We need the middle pulley of a two-stage belt drive that turns a robot's tool. z = 0 is the top of its upper ball bearing.

Belts have 3 mm pitch and round teeth. The input belt, 6 mm wide, runs from z = -4 to 2 on 70 grooves, and its other pulley guides it. The output belt, 18 mm wide, runs from z = 4 to 22 on 20 grooves and pulls up to 311 N. Allow 0.5 mm beyond each belt edge.

A 10 mm shaft stands in the bore up to z = 19. One screw clamps the pulley down on the bearing's inner ring, 17.1 mm across, by a loose flange on its top end at z = 22.5, whose 10 mm spigot reaches 3 mm down the bore. The fixed bearing housing is 33 mm across up to z = 0, and 37 mm up to z = -5.2.

Below, at 25 mm radius and 90°, 180° and 270°, sit fasteners that straight hexagon keys of up to 4 mm must reach from above, up to 2 mm off centre. Yearly need: 4,000.

The peak torque from wheel to pinion is 311 N × 9.55 mm = 3 N m. Making both in one piece carries it without a key or a press fit. Two sets of teeth would be slow to cut, but powder pressing forms them together. So the part is sintered steel, with a reamed bore and a steam-blackened surface.

The wheel is 7 mm high and hangs round the bearing: a 35 mm hollow clears the housing by 1 mm and keeps the belts low. Its 2 mm web ends in a small boss, 16 mm across, which bears on the inner ring only.

Between wheel and pinion a 23 mm disc, 1 mm thick, guides the output belt's lower edge; it stands 1.1 mm above the belt's back. Round the 10 mm bore the pinion keeps 3 mm of metal under its grooves.

Four 9.6 mm windows on a 50 mm circle let the key through, and line up at every quarter turn.

The part in CadQuery (millimetres):

```python
"""Idler pulley. Wheel and pinion in one, so that no key carries the torque. The wheel hangs round the upper bearing."""

import math
import cadquery as cq

BELT_PITCH = 3
PITCH_LINE = 0.38
TOOTH_H, TOOTH_R, TOOTH_FLANK, TOOTH_PLAY, LAND_R = 1.14, 0.85, 10, 0.01, 0.25  # its round tooth, the room at each side of it, and the lands' edges
MOTOR_BELT = dict(large=70, width=6, z=234, angle=31)
SPLINE_BELT = dict(small=20, width=18, z=242)
BELT_FLOAT = 0.5  # a pulley's teeth reach this far beyond each edge of its belt
SMALL_FLANGE_D = 23
CARRIER_PCD = 50
CARRIER_Z = 216.5
CARRIER_H = 21.5
BEARING_RACE = 16
IDLER_D = 10
IDLER_WEB = 2
IDLER_HOLLOW = 35
IDLER_WINDOW = 9.6


def polar(r, angle, centre=(0, 0)):
    return centre[0] + r * math.cos(math.radians(angle)), centre[1] + r * math.sin(math.radians(angle))


def turned(point, angle):
    c, s = math.cos(math.radians(angle)), math.sin(math.radians(angle))
    return point[0] * c - point[1] * s, point[0] * s + point[1] * c


def slope(angle):
    return math.tan(math.radians(angle))


def pitch_r(teeth):
    return teeth * BELT_PITCH / (2 * math.pi)


def tip_r(teeth):
    return pitch_r(teeth) - PITCH_LINE


def track(belt):
    """The length of a pulley's teeth, along its axis."""
    return belt["width"] + 2 * BELT_FLOAT


def toothed(teeth, z):
    """A 3GT pulley's section, with a groove on +x."""
    tip, r = tip_r(teeth), TOOTH_R + TOOTH_PLAY
    centre = (tip + TOOTH_R - TOOTH_H, 0)
    normal = 90 + TOOTH_FLANK  # square to the groove's upper flank

    # the land's rounded edge touches both the flank and the rim
    reach = centre[0] * math.cos(math.radians(normal)) + r + LAND_R
    mouth = TOOTH_FLANK + math.degrees(math.asin(reach / (tip - LAND_R)))
    edge = polar(tip - LAND_R, mouth)

    upper = [
        polar(r, normal, centre),
        polar(LAND_R, normal - 180, edge),
        polar(LAND_R, (normal - 180 + mouth) / 2, edge),
        polar(tip, mouth),
    ]
    lower = [(x, -y) for x, y in reversed(upper)]
    bottom = (centre[0] - r, 0)

    section = cq.Workplane("XY", origin=(0, 0, z)).moveTo(*lower[0])
    for k in range(teeth):
        angle = 360 * k / teeth
        low = [turned(p, angle) for p in lower]
        high = [turned(p, angle) for p in upper]
        section = (
            section.threePointArc(low[1], low[2])
            .lineTo(*low[3])
            .threePointArc(turned(bottom, angle), high[0])
            .lineTo(*high[1])
            .threePointArc(high[2], high[3])
            .threePointArc(polar(tip, angle + 180 / teeth), turned(lower[0], 360 * (k + 1) / teeth))
        )
    return section.close()


IDLER_Z = CARRIER_Z + CARRIER_H
WHEEL_LOW, PINION_LOW = (belt["z"] - BELT_FLOAT - IDLER_Z for belt in (MOTOR_BELT, SPLINE_BELT))
WHEEL_HIGH, PINION_HIGH = WHEEL_LOW + track(MOTOR_BELT), PINION_LOW + track(SPLINE_BELT)

web = WHEEL_HIGH - IDLER_WEB

wheel = (
    toothed(MOTOR_BELT["large"], WHEEL_LOW)
    .extrude(track(MOTOR_BELT))
    .rotate((0, 0, 0), (0, 0, 1), MOTOR_BELT["angle"])
)
hollow = cq.Workplane("XY", origin=(0, 0, WHEEL_LOW)).circle(IDLER_HOLLOW / 2).extrude(web - WHEEL_LOW)
post = cq.Workplane(obj=cq.Solid.makeCone(BEARING_RACE / 2, BEARING_RACE / 2 + web * slope(10), web))
flange = cq.Workplane("XY", origin=(0, 0, WHEEL_HIGH)).circle(SMALL_FLANGE_D / 2).extrude(PINION_LOW - WHEEL_HIGH)
pinion = toothed(SPLINE_BELT["small"], PINION_LOW).extrude(track(SPLINE_BELT))
bore = cq.Workplane("XY").circle(IDLER_D / 2).extrude(PINION_HIGH)
windows = (
    cq.Workplane("XY", origin=(0, 0, WHEEL_LOW))
    .polarArray(CARRIER_PCD / 2, 0, 360, 4)
    .circle(IDLER_WINDOW / 2)
    .extrude(track(MOTOR_BELT))
)

result = wheel.cut(hollow).union(post).union(flange).union(pinion).cut(bore).cut(windows)
```
